This is the middle axle of one side of a pipe crawler. It takes the motor's torque from a bevel wheel, passes part of it to a gear for the other axles, and drives its own wheel.

Distances count outward from the vehicle's middle plane. The bevel wheel's bore is 12 and its hub ends at 34.9. Ball bearings, 12 x 28 x 8, sit at 36 to 44 and 56 to 64, with the gear, bore 12, between them. Two lip seals for a 15 mm shaft follow, from 66 to 81.3. The wheel's bore is 12, from 84 to 104. A cap screwed to the wheel seats on the axle's end at 105, and one M5 screw through the cap holds the wheel on.

Torque is 9 N m, 18 at peak, at 68 rpm. A knock can put 600 N on the wheel, 106 out. Beyond the seals there is grit and sewage. We build 300 a year.

The seals decide the material. They need a hard surface that doesn't rust, so I turn the axle from 420 stainless, then harden and grind a 15 mm land for the lips. The bearing seats are ground too.

All other seats are 12. The step up to 15 gives the outer bearing its shoulder at 64. It also lets the seals slide on over the wheel's keyway without touching its edges, and a taper at the land's outer end opens the lips. A circlip groove at 34.9 to 36 holds bearings and gear against that shoulder.

The 600 N knock acts 46 beyond the outer bearing's middle, which bends the gear's keyway with 20.7 N m: 246 MPa on the 9.5 left there. At 18 N m the 9.5 left under a keyway sees 107 MPa in shear.

Three closed keyways, 4 wide, take the bevel wheel, the gear and the wheel. The gear's is only 10 long, because there are just 12 mm between the bearings, and it is the most heavily loaded.

The part in CadQuery (millimetres):

```python
"""Drive axle."""

import cadquery as cq

PITCH = {2: 0.4, 2.5: 0.45, 3: 0.5, 4: 0.7, 5: 0.8, 6: 1, 8: 1}  # M8 is the fine thread
KEYWAY = {4: (2.5, 1.8), 5: (3, 2.3)}  # DIN 6885 key: depth in the shaft and in the hub
SHAFT_CLIP = {12: (11.5, 1, 1.8, 3.3), 30: (28.6, 1.5, 3.5, 5)}  # DIN 471: groove, thickness, back, lugs
AXLE_D = 12
DRIVE_AXLE_FROM = 15
AXLE_TO = 105
INNER_BEARING, LAND_FROM, LAND_TO, LAND_D, LAND_LEAD = 36, 64, 83.7, 15, 1.8  # the seals' land is hardened and ground; their lips clear the wheel's keyway
GEAR_KEY, WHEEL_KEY, BEVEL_KEY = (50, 10), (94, 16), (25, 16)  # middle and length


def step(d, z0, z1, lead0=0, lead1=0):
    """A length of one diameter, with a chamfer at either end (negative in a bore)."""
    start = [(d - 2 * lead0, z0), (d, z0 + abs(lead0))] if lead0 else [(d, z0)]
    return start + ([(d, z1 - abs(lead1)), (d - 2 * lead1, z1)] if lead1 else [(d, z1)])


def axle_profile(start):
    clip = SHAFT_CLIP[AXLE_D]
    return [*step(AXLE_D, start, INNER_BEARING - clip[1] - 0.1, 0.4), *step(clip[0], INNER_BEARING - clip[1] - 0.1, INNER_BEARING),
            *step(AXLE_D, INNER_BEARING, LAND_FROM), *step(LAND_D, LAND_FROM, LAND_TO - LAND_LEAD), (LAND_D - LAND_LEAD, LAND_TO),
            *step(AXLE_D - 0.02, LAND_TO, AXLE_TO, 0, 0.8)]


start = DRIVE_AXLE_FROM
keys = (BEVEL_KEY, GEAR_KEY, WHEEL_KEY)

section = [(d / 2, z) for d, z in axle_profile(start)]
axle = (
    cq.Workplane("XZ")
    .polyline([(0, start), *section, (0, AXLE_TO)])
    .close()
    .revolve(360, (0, 0, 0), (0, 1, 0))
)

# closed keyways on +x
for middle, length in keys:
    keyway = (
        cq.Workplane("YZ", origin=(AXLE_D / 2, 0, middle))
        .slot2D(length, 4, 90)
        .extrude(-KEYWAY[4][0])
    )
    axle = axle.cut(keyway)

# a blind M5 thread, with the core hole that runs on under it
axle = (
    axle.faces(">Z")
    .workplane(origin=(0, 0, AXLE_TO))
    .cboreHole(5 - PITCH[5], 5, 9, 9 + 1.6 * PITCH[5])
)

result = axle
```
